Design the upper suspension arm of an outdoor robot that weighs 795 kg laden, 240 a year. It swings about 17° each way on two 12 mm pivot bolts in one line, in forks 30.1 mm wide centred 70 mm to each side of the arm's middle, whose floors lie 19 mm behind the bolts' axis. Each fork clamps a 16 mm sleeve, 30 mm long, on which two flanged plain bushes turn: 18 mm outside, 12 mm long, flange 24 × 1 mm. The outer end holds a 36 mm press-in ball joint, 181.4 mm from the pivot line; its flange seats on the arm's top face, 15 mm above the ball's centre, its stud points down, and the wheel carrier begins 28 mm below that centre, with the stud's steel seat standing 4 mm proud of it. The ball loads the arm with up to 2.3 kN along it and 0.9 kN sideways.

Two pivots and one ball make a triangle, so the arm is a flat A, and the load runs down its legs. Each leg is about 19.5 × 20 mm. The worst one carries some 2.5 kN, or 6.4 MPa. Its middle lies 15 mm outside the line from ball to pivot and 5 mm above it, so bending adds up to 30 and 10 MPa. The total, some 46 MPa, is still far below the plate's yield of about 240 MPa. Seats and clearances therefore set the sizes, not strength.

The eyes are 27.7 mm wide. Two 1 mm bush flanges and 0.3 mm of end float fill the 30 mm sleeve. They are 30 mm high round an 18 mm bore, with rounded backs to turn in the forks.

Beyond the eyes, 10 mm is milled off the underside. That leaves 20 mm to grip the ball joint and, with the arm square to the stud, 23 mm between arm and wheel carrier, or 19 mm over the stud's seat. Full bump tips the arm 26° to the stud, which still leaves some 10 mm. The nose keeps a 7 mm wall round the joint, and an 18 mm crossbar ties the legs.

The profile is milled from 6061-T6 plate. Both eyes are reamed in line in a jig, so the bushes don't bind. The arm is then tumbled and anodised.

The model, in CadQuery:

```python
"""Upper wishbone."""

import math
import cadquery as cq

MODULE_W = 600
MODULE_Y = MODULE_W / 2
CLEVIS_PIN = 35
PIVOT_Y = MODULE_Y + CLEVIS_PIN
EYE_ROUND = 12
ARM_T = 30
SLEEVE_L = 30
END_FLOAT = 0.3
BUSH_D = 18
BUSH_FLANGE = (24, 1)
EYE_W = SLEEVE_L - 2 * BUSH_FLANGE[1] - END_FLOAT
LOWER_Z = 170
LOWER_Y = 550
UPPER_Z, UPPER_SPAN, UPPER_BALL_Z, UPPER_T, UPPER_NOSE, UPPER_ANGLE = 430, 70, 495, 20, 25, 21
KINGPIN_LEAN = 8
UPPER_Y = LOWER_Y - (UPPER_BALL_Z - LOWER_Z) * math.tan(math.radians(KINGPIN_LEAN))
UPPER_L = math.hypot(UPPER_Y - PIVOT_Y, UPPER_BALL_Z - UPPER_Z)
BALL_SEAT = 36
BOTH = (-1, 1)


def mirrored(half):
    """An outline from its half on the +x side."""
    return [*half, *[(-x, y) for x, y in reversed(half) if x]]


UPPER_CROSSBAR = 48
UPPER_STEP = 20

inner, outer = UPPER_SPAN - EYE_W / 2, UPPER_SPAN + EYE_W / 2
half = math.radians(UPPER_ANGLE)
apex = UPPER_L + UPPER_NOSE / math.sin(half)
shoulder = apex - outer / math.tan(half)

# A flat A on two eyes: the pivots lie along x, the ball joint at y = UPPER_L.
part = (
    cq.Workplane("XY", origin=(0, 0, -ARM_T / 2))
    .polyline(mirrored([(inner, UPPER_CROSSBAR), (inner, -ARM_T / 2), (outer, -ARM_T / 2), (outer, shoulder), (0, apex)]))
    .close()
    .extrude(ARM_T)
)
part = part.edges("|Z and >Y").fillet(UPPER_NOSE)
part = part.edges("|Z").filter(lambda e: abs(e.Center().y - UPPER_CROSSBAR) < 0.01).fillet(8)
part = part.edges("|Z").filter(lambda e: abs(e.Center().y - shoulder) < 0.01).fillet(20)

window = (
    cq.Workplane("XY", origin=(0, 0, -ARM_T / 2))
    .polyline(mirrored([(50, 66), (18, 150)]))
    .close()
    .extrude(ARM_T)
    .edges("|Z")
    .fillet(8)
)
part = part.cut(window)

part = part.edges("|X and <Y").fillet(EYE_ROUND)

step = cq.Workplane("XY", origin=(-2 * UPPER_SPAN, UPPER_STEP, -ARM_T / 2)).box(
    4 * UPPER_SPAN, UPPER_L + UPPER_NOSE, ARM_T - UPPER_T, centered=False
)
part = part.cut(step)

# ball seat
part = part.copyWorkplane(cq.Workplane("XY", origin=(0, UPPER_L, ARM_T / 2))).hole(BALL_SEAT)

# bush seats
for s in BOTH:
    seat = cq.Workplane(cq.Plane(origin=(s * outer, 0, 0), xDir=(0, 1, 0), normal=(s, 0, 0)))
    part = part.copyWorkplane(seat).cskHole(BUSH_D, BUSH_D + 1, 90, depth=EYE_W + 2)

result = part
```
